A helicopter's tail rotor changes blade pitch through a sleeve that spins with its shaft while a fixed ring pushes it along. Design the sleeve.

Datum: the shaft's axis, and the middle plane of the two link arms. z points to the gearbox, y along the blades.
- Shaft: 6 mm ground steel, 6,280 rpm. Travel is 8 mm.
- Free length on the shaft between hub and gearbox: 26.5 mm, travel included.
- Two flat links, one for each blade, are held by M2 shoulder screws along y. Their seats are at x = -12, y = +8.8 and x = +12, y = -8.8.
- The fixed ring holds an 8 x 16 x 5 ball bearing, from z = 6 to 11. The spinning arms must stay 3 mm or more from the ring, whose near face is at z = 6.
- Each link pulls with about 10 N.
- Dust, little grease; 20 a year.

It slides on a steel shaft with little grease, so the whole part is phosphor bronze and needs no separate bush. The bore is 6.06 mm and 14.5 mm long, about 2.4 diameters, which keeps it from cocking when the ring pushes off-centre. With 8 mm of travel it uses 22.5 of the 26.5 mm.

Bore and journal are turned in one chucking, so the bearing runs true. The journal is 7.96 mm, leaving a thin gap for retaining compound. A 10.4 mm neck gives the inner ring a shoulder and holds the arms 3.5 mm off the fixed ring.

The arms are milled from a 5 mm thick disc into an S shape. One seat faces +y, the other -y, so each link lies flat on the side of its own blade. Being the same after half a turn, the shape stays balanced at speed.

CAD program (FreeCAD, mm):

```python
"""Tail slider."""

import math
import FreeCAD as App
import Part
from FreeCAD import Vector

Y = Vector(0, 1, 0)
SIDES = (1, -1)  # the seat that faces +y, and the one that faces -y


def outline(points):
    """A closed face through (x, y, corner radius)."""
    p, edges, ends = [Vector(x, y, 0) for x, y, r in points], [], []
    for i, (x, y, r) in enumerate(points):
        a = (p[i - 1] - p[i]).normalize()
        b = (p[(i + 1) % len(p)] - p[i]).normalize()
        half = math.acos(max(-1, min(1, a.dot(b)))) / 2
        middle = p[i] + (a + b).normalize() * (r / math.sin(half) - r)
        ends.append((p[i] + a * (r / math.tan(half)), middle, p[i] + b * (r / math.tan(half))))
    for i, (start, middle, end) in enumerate(ends):
        if (start - ends[i - 1][2]).Length > 1e-6:
            edges.append(Part.LineSegment(ends[i - 1][2], start).toShape())
        edges.append(Part.Arc(start, middle, end).toShape())
    return Part.Face(Part.Wire(edges))


def half_section(points):
    """(radius, z) round a turned piece, to be revolved about z."""
    p = [Vector(r, 0, z) for r, z in points]
    return Part.Face(Part.makePolygon(p + p[:1]))


def rod(start, way, d, length):
    return Part.makeCylinder(d / 2, length, Vector(*start), way)


TAIL = dict(hub=10)
TAIL_ARM = 12
YOKE_FACE = TAIL["hub"] - 1.2
SLIDER_PROFILE = [(3.03, -2.5), (18, -2.5), (18, 2.5), (5.2, 2.5), (5.2, 6), (3.98, 6), (3.98, 11.7), (3.7, 12), (3.03, 12)]


def make_tail_slider():
    half = [(-TAIL_ARM - 3, YOKE_FACE, 1), (-TAIL_ARM + 3, YOKE_FACE, 1), (-4, 6, 4), (5, 6, 4), (7, -2, 3.2), (TAIL_ARM + 3, -2, 1)]
    turned = half_section(SLIDER_PROFILE).revolve(Vector(0, 0, 0), Vector(0, 0, 1), 360)
    face = outline([*half, *((-x, -y, r) for x, y, r in half)])
    face.translate(Vector(0, 0, -12))
    p = turned.common(face.extrude(Vector(0, 0, 24)))
    for side in SIDES:
        p = p.cut(rod((-TAIL_ARM * side, YOKE_FACE * side, 0), Y * -side, 2, YOKE_FACE))
    return p.removeSplitter()


result = make_tail_slider()
Part.show(result)
```
